The sliding part that moves twelve copper bridge bars in one deck of a three-pole, 690 V switch. Origin at its centre, x along its travel, mm.

- Bars lie across it on both faces, at x ±26, ±94 and ±146. Each is 14 x 8, with a waist 11 wide and 41.2 long. Closed, a bar's inner face is 7.5 from the mid-plane; open, it may sink 0.4.
- A steel yoke, 17 x 28, sits astride each bar and reaches from 17.5 down to 1.5 from the mid-plane.
- A 77 N spring on each yoke bears on a laminate strip, 28 from the mid-plane in a recess 1 deep.
- A bar 22 x 12 through the centre drives it against 185 N of friction.
- It slides in a channel 40.8 high and 357 long, with 26 stroke and 6 overrun at each end.
- Arcs burn close by, and it must insulate pole from pole.
- 4,000 a year.

It bridges three live poles beside their arcs, so it is compression moulded BMC. The mould parts on the mid-plane and both faces are alike, which lets every pocket draw freely with 0.5° of draft.

The springs settle the thickness: 28 mm to their seat, less the 1 mm recess, gives 27 a side and 54 in all. Height is 40 for the channel. The length of 316 leaves about 2.7 mm outside the last yoke's well and fits the channel with both overruns.

Each bar's waist lies in a slot 11.8 wide, so its broader ends cannot pass and it stays centred. The slot's floor is 7.1 from the mid-plane and catches an open bar after the 0.4 it may sink. The yoke wells go right through. Six further pockets a side save material, and six 3.6 mm holes take thread-forming screws for each strip.

CAD program (build123d, mm):

```python
"""Carrier."""

from math import radians, tan
from build123d import *

PITCH = 120
POLES = (-PITCH, 0, PITCH)
DRAFT = 0.5
LEAN = tan(radians(DRAFT))
PLAY = 0.4
STROKE = 26
SINK = 0.4
CARRIER_L = 316
CARRIER_H = 40
CARRIER_T = 54
WAIST = 11
YOKE_L = 28
YOKE_W = 17
BRIDGE_XS = [pole + side * STROKE for pole in POLES for side in (-1, 1)]
STRIP_SCREWS = (-130, -62, -42, 42, 62, 130)
CARRIER_POCKETS = ((-115.5, 17), (-74, 12), (-52, 8), (52, 8), (74, 12), (115.5, 17))  # middle and width
COUPLING_W = 22
COUPLING_T = 12
CONTACT_T = 15
WALL, CORNER = 4.5, 1.5
CUT = Mode.SUBTRACT


def drafted(outline, z0, z1, draft=DRAFT):
    """The outline at z0, drawn to z1 and narrowing by the draft."""
    with BuildPart() as solid:
        extrude(outline, abs(z1 - z0), taper=draft)
        if z1 < z0:
            mirror(about=Plane.XY, mode=Mode.REPLACE)
    return solid.part.moved(Pos(0, 0, z0))


def prism(w, h, z0, z1, r=CORNER, draft=DRAFT):
    with BuildSketch() as outline:
        RectangleRounded(w, h, r)
    return drafted(outline.sketch, z0, z1, draft)


def peg(d, z0, z1, draft=DRAFT):
    with BuildSketch() as outline:
        Circle(d / 2)
    return drafted(outline.sketch, z0, z1, draft)


top = CARRIER_T / 2
with BuildPart() as carrier:
    add(prism(CARRIER_L, CARRIER_H, 0, top))
    with Locations(*[(x, 0) for x in BRIDGE_XS]):
        add(prism(WAIST + 0.8, 2 * CARRIER_H, top, CONTACT_T / 2 - SINK), mode=CUT)
        add(prism(YOKE_W + 1.2, YOKE_L + 1.2, top, 0, 0.5), mode=CUT)
    for x, w in CARRIER_POCKETS:
        with Locations((x, 0)):
            add(prism(w, CARRIER_H - 2 * WALL, top, WALL / 2), mode=CUT)
    add(prism(COUPLING_W + PLAY + LEAN * CARRIER_T, COUPLING_T + 2.5, top, 0, 0.5), mode=CUT)
    with Locations(*[(x, 0) for x in STRIP_SCREWS]):
        add(peg(3.6, top, top - 14), mode=CUT)
    mirror(about=Plane.XY)

result = carrier.part
```
